Plastic film is pressed against a hot ribbon by this soft facing on a sealer's pressure bar. The bar is 336 mm long and 10 mm wide, and has a groove along its underside: a 5.2 mm opening between lips 1.2 mm thick, then a space 7.6 mm wide and 1.8 mm high. The facing may stand out up to 4 mm below the bar. It bears up to 80 N in all, while the ribbon, behind a thin cloth and the film, peaks near 250 °C for a second or so. Worn ones must be replaceable; 50,000 a year go into new machines.

Heat at the face rules out ordinary rubbers, so this is silicone, extruded, cured and cut to the bar's 336 mm. The part in contact is as wide as the bar, 10 mm, and 2.8 mm thick, which gives it room to follow small errors in bar and deck. Its lower corners are rounded by 0.5 mm so that they don't mark the film.

A T-shaped foot holds it without adhesive, so a worn pad pulls out endways. The neck is 5.4 mm wide in the 5.2 mm opening, and that squeeze keeps the pad from creeping along. The head is 7.4 mm wide and 1.5 mm high, slightly smaller than its space, so only the neck drags when the pad is stretched thin and drawn in.

The model, in CadQuery:

```python
"""Pad."""

import cadquery as cq

DECK_Z = 95
PIVOT_Z = 114.5
TAPE_T = 0.13
RIBBON_T = 0.1
CLOTH_T = 0.15
CLOTH_LIFT = TAPE_T + RIBBON_T
TRAVEL = 4
SWIVEL_Z = -2.5
PLATEN_L = 336
PLATEN_W = 10
PLATEN_WALL = 1.2
PAD_H = 2.8
PAD_FACE = DECK_Z + CLOTH_LIFT + CLOTH_T - PIVOT_Z - SWIVEL_Z - TRAVEL
PLATEN_LOW = PAD_FACE + PAD_H
LIP_HALF, LIP_TOP, TEE_HALF, TEE_TOP, SQUEEZE = 2.6, PLATEN_LOW + PLATEN_WALL, 3.8, PLATEN_LOW + 3, 0.1  # the pad's groove
PAD_EDGE = [(PLATEN_W / 2, PAD_FACE), (PLATEN_W / 2, PLATEN_LOW), (LIP_HALF + SQUEEZE, PLATEN_LOW), (LIP_HALF + SQUEEZE, LIP_TOP),
            (TEE_HALF - 0.1, LIP_TOP), (TEE_HALF - 0.1, TEE_TOP - 0.3)]


def mirrored(edge):
    """All corners of a symmetric outline, from those on its right."""
    return [*edge, *[(-x, y) for x, y in reversed(edge)]]


pad = (
    cq.Workplane("YZ")
    .polyline(mirrored(PAD_EDGE))
    .close()
    .extrude(PLATEN_L / 2, both=True)
)

# rounded edges of the face, then of the tee
pad = pad.faces("<Z").edges("|X").fillet(0.5)
pad = (
    pad.edges("|X")
    .filter(lambda e: e.Center().z > LIP_TOP - 0.1 and abs(e.Center().y) > LIP_HALF + 0.5)
    .fillet(0.4)
)

result = pad
```
